Background: the front of a prosthetic knee has moving parts that would catch clothing and pinch fingers. A guard is needed over them, taken off by hand whenever the leg is aligned.

Positions are from the knee axis at mid-width, x rearward, z up.

1. The knee's frame is 54 mm wide. Round bosses on the knee axis, 24 mm across, end 33.3 mm each side of the middle.
2. Brake caps, 23.5 mm across, stand on these bosses out to 39.5 mm. The guard must come off with them in place.
3. A thigh block, 39 mm wide, turns inside it and sweeps a radius of 54 mm.
4. The frame has a downward-facing ledge at z −22, from x −48 forward, 29 mm wide, which may be used to hold the guard's lower edge.
5. A finger lever below it has its top at z −42 and must stay free.
6. Knocks from kneeling; mud and salt water.
7. 1,500 a year.

The guard has to open over the caps and spring back, so I choose unfilled PA6, which is tough and bends further than a glass-filled grade. A curved shell like this is a moulding.

The wall is 2.5 mm. Holes of 24.1 mm in both sides snap over the bosses, and the outside lies about flush with the boss ends. Each side spreads about 2.4 mm to pass a boss, and about 8.6 mm to pass a cap. In front, the inside keeps about 2 mm from the sweeping block.

Two holes on one axis would let the cover tip, so a tab runs down the front to z −38, above the lever. Behind it a hollow stub carries a 15 × 4 mm O-ring, stretched about 5%. The ring tucks under the frame's ledge, is squeezed 0.5 mm there and holds without a tool. The front has a panel raised by 0.6 mm.

CAD program (build123d, mm):

```python
"""Cover."""

import math
from build123d import *

DRAFT, CHEEK_DRAFT = 1, 0.6
BOSS_D = 24
RING_SEAT_X = -48.2
COVER_FACE = [(-39, -54.3, 30.4, 9.5), (-31, -56.5, 31.4, 10), (-22, -58.7, 32.3, 10.5), (-10, -59.6, 32.7, 11.5), (2, -59.1, 32.8, 13), (14, -57.1, 32.7, 15), (25, -53.2, 32.3, 16.5), (36, -47, 31.6, 17)]
COVER_SIDE = [(-64, -29, 0), (-50, -30, 20), (17, -23, 12), (22, 4, 30), (15, 26, 16), (-40, 35, 20), (-64, 33, 0)]
COVER_PANEL, PANEL_STEP = [(21.8, -27.8, 0), (21.8, -20, 50), (14.5, 16, 100), (14.3, 32.5, 0)], 0.6  # the raised middle of the face: half width by height
COVER_WALL, COVER_ROUND, COVER_HOLE, TAB_Y, TAB_LOW = 2.5, 1.8, BOSS_D + 0.1, 8.5, -38
RING_TOP = -25.5
RING_LOW = -37
RING_R = 4
CUT = Mode.SUBTRACT


def tan(degrees):
    return math.tan(math.radians(degrees))


def joined(bends):
    """A face from its bends, each a start, a middle and an end, with straight lines between them."""
    edges = []
    for (start, middle, end), following in zip(bends, bends[1:] + bends[:1]):
        if (end - start).length > 1e-6:
            edges.append(Edge.make_three_point_arc(start, middle, end))
        if (following[0] - end).length > 1e-6:
            edges.append(Edge.make_line(end, following[0]))
    return Face(Wire(edges))


def outline(corners):
    """A face from its corners (u, v) or (u, v, radius)."""
    points, bends = [Vector(*c[:2]) for c in corners], []
    for k, (p, corner) in enumerate(zip(points, corners)):
        r = corner[2] if len(corner) > 2 else 0
        back, on = (points[k - 1] - p).normalized(), (points[(k + 1) % len(points)] - p).normalized()
        half = math.radians(back.get_angle(on)) / 2
        bends.append((p + back * (r / math.tan(half)), p + (back + on).normalized() * (r / math.sin(half) - r), p + on * (r / math.tan(half))) if r else (p, p, p))
    return joined(bends)


def oblong(u, v, r=0):
    return outline([(min(u), min(v), r), (max(u), min(v), r), (max(u), max(v), r), (min(u), max(v), r)])


def drafted(axis, narrow, wide, u, v, r=0.8, draft=DRAFT):
    """A pocket or rib along x, y or z. It spans u and v, on the other two axes, at its narrow end, and grows by the draft toward the wide one."""
    grow = abs(wide - narrow) * tan(draft)
    plane = {"x": Plane.YZ.offset(wide), "y": Plane.XZ.offset(-wide), "z": Plane.XY.offset(wide)}[axis]
    face = plane * oblong((min(u) - grow, max(u) + grow), (min(v) - grow, max(v) + grow), r + grow)
    way = Vector(*[(narrow - wide) * (a == axis) for a in "xyz"])
    return Solid.extrude_taper(face if face.normal_at().dot(way) > 0 else -face, way, draft)


def rod(d, start, end, draft=0):
    """A round pin or hole; d holds at its start, and it grows by the draft toward its end."""
    way = Vector(end) - Vector(start)
    plane = Plane(start, z_dir=way)
    return Solid.make_cone(d / 2, d / 2 + way.length * tan(draft), way.length, plane) if draft else Solid.make_cylinder(d / 2, way.length, plane)


def across(d, x, z, half=40):
    return rod(d, (x, -half, z), (x, half, z))


def cover_form(inset, rows=COVER_FACE):
    """The cover's outside, or the room so far inside it, running on to the rear."""
    def ring(z, front, half, r):
        x, y = front + inset * math.hypot(1, max(z, 0) / 60), half - inset
        flare = (40 - x) * tan(CHEEK_DRAFT)
        return Plane.XY.offset(z) * outline([(x, -y, r - inset), (40, -y - flare), (40, y + flare), (x, y, r - inset)]).outer_wire()

    return Solid.make_loft([ring(*row) for row in rows])


foot, _, *face = COVER_FACE
with BuildPart() as front:  # the raised panel and the tab, creased above the chin
    extrude(Plane.YZ.offset(-40) * outline(COVER_PANEL + [(-y, z, r) for y, z, r in COVER_PANEL[::-1]]), 25, dir=(-1, 0, 0))
    extrude(Plane.YZ.offset(-45) * oblong((-TAB_Y, TAB_Y), (TAB_LOW, -20), 2.5), 19, dir=(-1, 0, 0))
    add(Pos(-PANEL_STEP, 0, 0) * cover_form(0, face).fuse(cover_form(0, [foot, face[0]])), mode=Mode.INTERSECT)
with BuildPart() as cover:
    extrude(Plane.XZ * outline(COVER_SIDE), 40, both=True)
    add(cover_form(0), mode=Mode.INTERSECT)
    rim = [edge for face in cover.faces() if abs(face.center().Y) < 0.01 and face.geom_type != GeomType.BSPLINE for edge in face.edges()]
    fillet([edge for edge in rim if rim.count(edge) == 1], COVER_ROUND)
    add(front.part)
    add(cover_form(COVER_WALL), mode=CUT)
    # A hollow stub behind the tab carries the O-ring, which tucks under the body's shelf
    stub = drafted("x", RING_SEAT_X - 0.5, -60, (0.3 - TAB_Y, TAB_Y - 0.3), (RING_LOW, RING_TOP), RING_R - 0.3)
    bore = drafted("x", -52.5, -45, (2.2 - TAB_Y, TAB_Y - 2.2), (RING_LOW + 2, RING_TOP - 2), 2)
    add(stub.intersect(cover_form(1)).solids()[0].cut(bore))
    add(across(COVER_HOLE, 0, 0), mode=CUT)

result = cover.part
```
